- Joins a drone's tilting-motor servo to the front end of its carrying arm.
- Datum: arm axis; x forward from the wing's leading edge, z up.
- Arm: carbon tube 16/14 mm, ending at x = 100. A leg's collar occupies it up to x = 56.5. Vertical cross holes for M3 at x = 64 and 73.
- Servo: 40 mm wide, 20 mm high, from x = 140 to 180, tilt axis across at x = 170. A plate 1.5 mm thick and 20 mm high is screwed to each flank and reaches back to x = 121, with an M3 hole at x = 129.
- The motor's bracket swings round the servo from 15° aft to 95° forward; beside the servo, the fork may not reach ahead of x = 150.
- Loads: 32 N of thrust at the tilt axis, and the servo's 2 N m stall torque.
- Near a warm motor, outdoors. 60 needed a year.

The fork is a socket that widens into two cheeks. The socket takes 43 mm of tube, from x = 57 to a shoulder at x = 100, with 0.3 mm of play and two M3 through-bolts. A 15 mm bore continues forward.

From x = 105 the cheeks stand 41 mm apart, 5 mm thick and 33 mm high, and end at x = 139.5, short of the servo. Grooves 1 mm deep and 20.3 mm high hold the servo's plates by their edges. The torque passes through these edges, and one screw a side only clamps.

Where the grooves begin, thrust gives 32 N x 49.5 mm = 1.6 N m. With the stall torque that is 3.6 N m, over 1,450 mm³ in two 4 mm cheeks: 2.5 MPa. So low a stress allows printing on the socket's end, although the layers then lie across the pull, and in that position the socket and the gap need no support.

PETG stands the motor's warmth better than PLA. The front corners are bevelled, top and bottom.

The model, in CadQuery:

```python
"""Tilt fork."""

import cadquery as cq

SLIP = 0.3  # play of a tube or rod in a printed bore
M3_CLEAR = 3.4
TUBE_D, TUBE_BORE = 16, 14
ARM_END = 100
FORK_ROWS = [(57, 26, 28), (78, 36, 28), (105, 51, 33), (139.5, 51, 33)]  # x, width, height
FORK_BOLT_XS, FORK_SCREW_X, FORK_GAP = (64, 73), 129, 41
TILT_SERVO = (40, 40, 20)
PLATE_X = (121, 153)
PLATE_THICK = 1.5
SIDES = (1, -1)

rear, throat, end = FORK_ROWS[0][0], FORK_ROWS[2][0], FORK_ROWS[3][0]

sections = [
    cq.Sketch().rect(width, height).vertices().fillet(2.5).reset().moved(cq.Location((0, 0, x)))
    for x, width, height in FORK_ROWS
]
fork = cq.Workplane("YZ").placeSketch(*sections).loft(ruled=True)

fork = fork.cut(
    cq.Workplane("XY", origin=(throat, 0, 0)).box(end - throat, FORK_GAP, 40, centered=(False, True, True))
)

# grooves for the servo's plates
fork = fork.cut(
    cq.Workplane("XY", origin=(PLATE_X[0] - 0.5, 0, 0)).box(
        30, TILT_SERVO[1] + 2 * PLATE_THICK, TILT_SERVO[2] + SLIP, centered=(False, True, True)
    )
)

for k in SIDES:
    fork = fork.cut(
        cq.Workplane("XZ")
        .polyline([(end - 6, k * 17), (end + 1, k * 17), (end + 1, k * 11)])
        .close()
        .extrude(30, both=True)
    )

bore = cq.Workplane("YZ", origin=(rear, 0, 0))
fork = fork.cut(bore.circle((TUBE_D + SLIP) / 2).extrude(ARM_END - rear))
fork = fork.cut(bore.circle((TUBE_BORE + 1) / 2).extrude(end - rear))

along = cq.Vector(1, 0, 0)
fork = fork.cut(
    cq.Workplane(obj=cq.Solid.makeCone((TUBE_D + 1.6) / 2, TUBE_D / 2, 1, cq.Vector(rear, 0, 0), along))
)
fork = fork.cut(
    cq.Workplane(obj=cq.Solid.makeCone((TUBE_D + SLIP) / 2, TUBE_BORE / 2, 1.5, cq.Vector(ARM_END, 0, 0), along))
)

fork = fork.cut(
    cq.Workplane("XZ").center(FORK_SCREW_X, 0).circle(M3_CLEAR / 2).extrude(30, both=True)
)
fork = fork.cut(
    cq.Workplane("XY").pushPoints([(x, 0) for x in FORK_BOLT_XS]).circle(M3_CLEAR / 2).extrude(20, both=True)
)

result = fork
```
